- Holds the outer end of a fan motor in its rubber mount, and presses the motor toward a wall with a like rubber on the other side.
- Datum: the plane of three screw bosses, on the motor's axis. The bosses are 41 mm from the axis, the first 40 degrees round from the bottom and one 75 degrees to each side of it, for 2.9 mm screws.
- The motor is 66 mm in diameter. Its outer face is 23.1 mm beyond the datum.
- The rubber on that face has a flange 30 mm in diameter and 2.5 mm thick, to be squeezed by 0.25 mm, and a neck that fits a 20 mm hole.
- The leads leave the outer face 25 mm from the axis, toward the first boss. The motor gives off heat.
- A drip chute passes 40 mm above the axis.
- Load: motor 3 N, half a fan wheel 2 N, torque 0.14 N m.
- The motor must come out outward. 300,000 a year.

A cup over the motor, moulded in HIPS, does the job with three screws, and the motor follows it out when it is removed. Its floor lies 23.1 + 2.5 − 0.25 = 25.35 mm from the bosses, which sets the rubber's squeeze directly.

The cup is 74 mm across outside and 70 inside. That leaves at least 1.5 mm round the motor, so only rubber touches it, and 3 mm below the chute. The sides taper by 1 degree for the mould. The floor is 2.5 mm thick with a 20 mm hole for the rubber's neck.

Six holes of 12 mm on a 25 mm radius let heat out, and the one toward the first boss passes the leads. They begin 19 mm from the axis, so the rubber's flange, 15 mm in radius, rests on unbroken floor. Three ears carry the screws. The torque is held only by the grip of the two rubbers, which must be tested for slip.

The model, in FreeCAD:

```python
"""Motor cover. Holds the motor's outer rubber, and presses the inner one to the wall behind the motor. It comes off outward, and the motor after it.

The bosses' plane is z = 0, and z points outward along the motor's axis. The first boss is at -y, so the product's bottom is 40 degrees round from -y.
"""

import math
import FreeCAD as App
import Part
from FreeCAD import Vector

WALL = 2.5
BEARING_D = 20
MOTOR_X, RUBBER, RUBBER_SQUEEZE, CUP_X, CUP_D, CUP_EARS = 276.6, (30, 2.5), 0.25, 283.5, 74, 41
CLEAR = 3.2
MOTOR_H = 30

CUP_DEPTH = MOTOR_X + MOTOR_H + RUBBER[1] - RUBBER_SQUEEZE - CUP_X
CUP_SCREWS = (-75, 0, 75)  # angles from -y
Z = Vector(0, 0, 1)


def lug(d, foot):
    """A lug at -y: a round head whose flanks run out to the foot and its mirror image."""
    x, y = foot
    angle = math.atan2(y + CUP_EARS, x) - math.acos(d / 2 / math.dist((0, -CUP_EARS), foot))
    rim_x, rim_y = d / 2 * math.cos(angle), -CUP_EARS + d / 2 * math.sin(angle)
    left, right = Vector(-rim_x, rim_y, 0), Vector(rim_x, rim_y, 0)
    head = Part.Arc(left, Vector(0, -CUP_EARS - d / 2, 0), right).toShape()
    flanks = Part.makePolygon([right, Vector(x, y, 0), Vector(-x, y, 0), left])
    return Part.Face(Part.Wire([head] + flanks.Edges)).extrude(Z * WALL)


def tapered(r, h):
    """A round plug on z = 0 that narrows by 1 degree."""
    return Part.makeCone(r, r - h * math.tan(math.radians(1)), h)


cover = tapered(CUP_D / 2, CUP_DEPTH + WALL)

foot_angle = math.radians(16)
ear = lug(9, (0.8 * CUP_EARS * math.sin(foot_angle), -0.8 * CUP_EARS * math.cos(foot_angle)))
cover = cover.multiFuse([ear.rotated(Vector(), Z, angle) for angle in CUP_SCREWS])

cover = cover.cut(tapered(CUP_D / 2 - 2, CUP_DEPTH))
cover = cover.cut(Part.makeCylinder(BEARING_D / 2, 100, Vector(0, 0, -50)))
# for air and the leads
for angle in range(30, 390, 60):
    hole = Part.makeCylinder(6, 100, Vector(25, 0, -50))
    cover = cover.cut(hole.rotated(Vector(), Z, angle))
for angle in CUP_SCREWS:
    hole = Part.makeCylinder(CLEAR / 2, 10, Vector(0, -CUP_EARS, -5))
    cover = cover.cut(hole.rotated(Vector(), Z, angle))

result = cover.removeSplitter()
Part.show(result)
```
